This part closes the top of a robot's welded steel column and carries the drive that turns the arm. Datum: the turning axis and the part's upper face.

- Below: column side walls at y = ±105 to ±125, x = -140 to 136, and a front wall whose outer face is at x = -140.
- Above: a reducer with a 190 mm flange, a 160 mm h7 spigot 20 mm long, and sixteen M8 screws on a 175 mm circle.
- From below, a 200 mm motor adapter must centre on the last 6 mm of that same spigot.
- A stop block with a 42 × 38 mm foot, corners R3, stands at y = 116, its 38 mm side radial. Its lowest 9 mm are to be let in. Two M8 screws at y = 107 and 125 hold it, and it takes 45 kN along x.
- A 6 mm setting pin at x = 116.
- A key must reach M8 screws from below, at radius 109 and -20°.
- Yearly need: 300.

Reducer and adapter share one spigot, so the wall between them can only be 20 - 6 = 14 mm thick. A plate of 24 mm gives that wall with a 202 mm recess, 10 mm deep, milled into its underside.

S235 of 25 mm is laser-cut to 330 × 270 mm, with 1 mm to come off the top, and welded to the column first. Seat, recess and bore are machined afterwards, so welding distortion doesn't tilt the arm. The bore is 160.12 mm.

The stop block's slot is 9 mm deep and open at the plate's edge. Over the foot's 32 mm flat flank, 45 kN presses with 45,000 / (32 × 9) = 156 MPa, which S235 stands, and the M8 screws stay out of shear. They have 15 mm of plate below the slot.

A 16 mm hole at radius 110 lets the 13 mm M8 heads and their key through, with 0.5 mm to spare on the inner side, and leaves 1 mm of steel to the recess.

The part in OpenSCAD (millimetres):

```openscad
// Top plate.

$fn = 96;
LARGE_FN = 360;
eps = 0.01;

CLEAR_8 = 9;
LEAD_IN = 0.5;
REGISTER_PLAY = 0.12;
ZERO_D = 6;
EDGE_BREAK = 0.5;  // cut edges that a hand meets are chamfered on the mill or brushed round, and small pieces are tumbled
TOP_T = 24;
TOP = [-148, -135, 182, 135];
TOP_R = 4;

LARGE_CASE = 160;
LARGE_WALL = 14;
LARGE_PCD = 175;
LARGE_ADAPTER = 200;
LARGE_SEAT = LARGE_CASE + REGISTER_PLAY;
CASE_SCREWS = 16;
LARGE_RECESS = LARGE_ADAPTER + 2;

BLOCK_L = 38;
BLOCK_R = 3;
BLOCK_OUT = 6;
J1_BLOCK_T = 25;
BLOCK_FOOT = 42;
BLOCK_SUNK = 9;
BLOCK_PLAY = 0.3;
BLOCK_SCREWS = [[0, -9], [0, 9]];
BLOCK_SCREW_D = 8;
J1_STOP_R = 110;
J1_ZERO = [116, 0];
DOG_ACCESS = polar(110, 340);  // the way out for the M8 screws above the plate
DOG_ACCESS_D = 16;
J1_BLOCK = [0, J1_STOP_R + BLOCK_OUT, -BLOCK_SUNK];

function polar(r, angle) = [r * cos(angle), r * sin(angle)];

module rounded_box(x0, y0, x1, y1, r) {
    hull()
        for (x = [x0 + r, x1 - r], y = [y0 + r, y1 - r])
            translate([x, y]) circle(r);
}

module blank() {
    e = EDGE_BREAK;
    hull() {
        translate([0, 0, -TOP_T])
            linear_extrude(TOP_T)
                rounded_box(TOP[0] + e, TOP[1] + e, TOP[2] - e, TOP[3] - e, TOP_R - e);
        translate([0, 0, -TOP_T + e])
            linear_extrude(TOP_T - 2 * e)
                rounded_box(TOP[0], TOP[1], TOP[2], TOP[3], TOP_R);
    }
}

// A flat-bottomed hole below z = 0; the cutter starts above it.
module bore(d, depth, lead_in) {
    rotate_extrude($fn = LARGE_FN)
        polygon([
            [0, eps],
            [d / 2 + lead_in, eps],
            [d / 2 + lead_in, 0],
            [d / 2, -lead_in],
            [d / 2, -depth],
            [0, -depth]
        ]);
}

module through_hole(d) {
    translate([0, 0, -TOP_T - 1]) cylinder(d = d, h = TOP_T + 2);
}

// The stop block's seat, open at its outer end.
module block_slot(width = BLOCK_FOOT, inner = -BLOCK_L / 2) {
    half = (width + BLOCK_PLAY) / 2;
    linear_extrude(J1_BLOCK_T)
        rounded_box(-half, inner - BLOCK_PLAY / 2, half, inner + 1.5 * BLOCK_L, BLOCK_R);
}

module case_holes() {
    for (k = [0 : CASE_SCREWS - 1])
        translate(polar(LARGE_PCD / 2, (180 + 360 * k) / CASE_SCREWS))
            through_hole(CLEAR_8);
}

difference() {
    blank();
    bore(LARGE_SEAT, TOP_T + eps, LEAD_IN);
    case_holes();
    translate([0, 0, -LARGE_WALL - TOP_T])
        cylinder(d = LARGE_RECESS, h = TOP_T, $fn = LARGE_FN);
    translate(J1_BLOCK) block_slot();
    for (spot = BLOCK_SCREWS)
        translate([J1_BLOCK[0] + spot[0], J1_BLOCK[1] + spot[1]])
            through_hole(BLOCK_SCREW_D);
    translate(J1_ZERO) through_hole(ZERO_D);
    translate(DOG_ACCESS) through_hole(DOG_ACCESS_D);
}
```
